At each end of the transformer's top yoke, bare steel stands just above the outer coil. We want an insulating shield there, so that a lead or cable lying on the coil cannot reach the yoke's end. It should need no screws.

Datum: the coil's top, at mid-depth of the core; y across the core, z up. The yoke is 110 mm deep and starts at z = 2, but its ends are cut back below at 45 degrees. The steel behind the shield is therefore the outer limb's side, 11 mm from it. The yoke's end itself is a tip between z = 72.5 and 82; the shield stands 0.5 mm further out than that, on a flat strip 110 mm long. A stud sleeve passes about 7 mm further out than the yoke's end, at z = 64.

Two steel clamps come down from above afterwards. Their webs are 3 mm thick, from y = 57 to 60 on both sides, with lower edges at z = 43. Each web has a notch 3.6 mm wide and 5 mm high in that edge, in the shield's plane. We need 1,200 a year; they are varnished and baked in place.

The clamps come down last, so they can lock the shield. It gets an ear at each side, halved into the notch in the clamp's web like a crossed joint.

The plate is 110 mm wide, like the yoke and the strip it stands on, and 56 mm high. It screens the limb's side; the yoke's tip starts 16.5 mm above the plate's top edge and stays bare, too high for a lead that lies on the coil. The ears reach 10 mm further out, from z = 38.8 to 54.8. Their upper half is cut away from y = 55 to 60.3, where the web comes down. What remains is a hook 4.7 mm wide outside the web, so the plate cannot move sideways. The slot's flat floor is at z = 46.8, 1.2 mm below the notch's top edge. Half of that is for the 1.5 mm radius in the slot's outer corner, which stands 0.6 mm above the floor at y = 60: with the floor at z = 47.4, it would reach z = 48 and touch the notch's top edge there. Play is thus 0.6 mm in height at the web's outer edge, and 0.3 mm at the web's outer face and at each side of the notch.

G10 glass-epoxy, 3 mm thick, fits the 3.6 mm notch and is strong enough for the small hooks. It is routed from sheet, and all corners have a 1.5 mm radius, which a 2.5 mm cutter can follow.

CAD program (FreeCAD, mm):

```python
"""Barrier. Stands on the coil; the upper clamps come down over its ears and shut it in.

Drawn flat: x runs across the core and y up from the coil's top (the brief's y and z); z is the thickness.
"""

import FreeCAD as App
import Part
from FreeCAD import Vector

STACK = 110
LIMB = 65  # width of limbs and lower yoke, for 1.67 T
CORE_Z = 4
WINDOW_Z = CORE_Z + LIMB
CLAMP_T, LINER_T = 3, 1
TIE_T = 1
TIE_Y = STACK / 2 + TIE_T
WEB_Y = TIE_Y + LINER_T
TOP_Z = 320
UPPER_H = 44
INSIDE_Y = WEB_Y + CLAMP_T
END_BOARD_T = 2
COIL_Z, COIL_H = WINDOW_Z + END_BOARD_T, 162
COIL_TOP = COIL_Z + COIL_H
BARRIER_T = 3
BARRIER_H = 56
EAR_H, EAR_L, EAR_R, EAR_NOTCH, EAR_PLAY = 16, 10, 1.5, 5, 0.3  # its ears are halved into the clamps' webs
CORNER_RISE = 0.6  # the slot's corner radius stands this far above its floor at the web's outer face

ear_z = TOP_Z - UPPER_H + EAR_NOTCH - 2 * EAR_PLAY - CORNER_RISE - COIL_TOP
slot = INSIDE_Y + EAR_PLAY - STACK / 2
side = STACK / 2
right = [
    (side, 0),
    (side, ear_z - EAR_H / 2),
    (side + EAR_L, ear_z - EAR_H / 2),
    (side + EAR_L, ear_z + EAR_H / 2),
    (side + slot, ear_z + EAR_H / 2),
    (side + slot, ear_z),
    (side, ear_z),
    (side, BARRIER_H),
]
left = [(-x, y) for x, y in reversed(right)]
plan = [Vector(x, y, 0) for x, y in right + left]
barrier = Part.Face(Part.makePolygon(plan + plan[:1])).extrude(Vector(0, 0, BARRIER_T))
corners = [e for e in barrier.Edges if e.BoundBox.ZLength > BARRIER_T / 2]
barrier = barrier.makeFillet(EAR_R, corners)

result = barrier
Part.show(result)
```
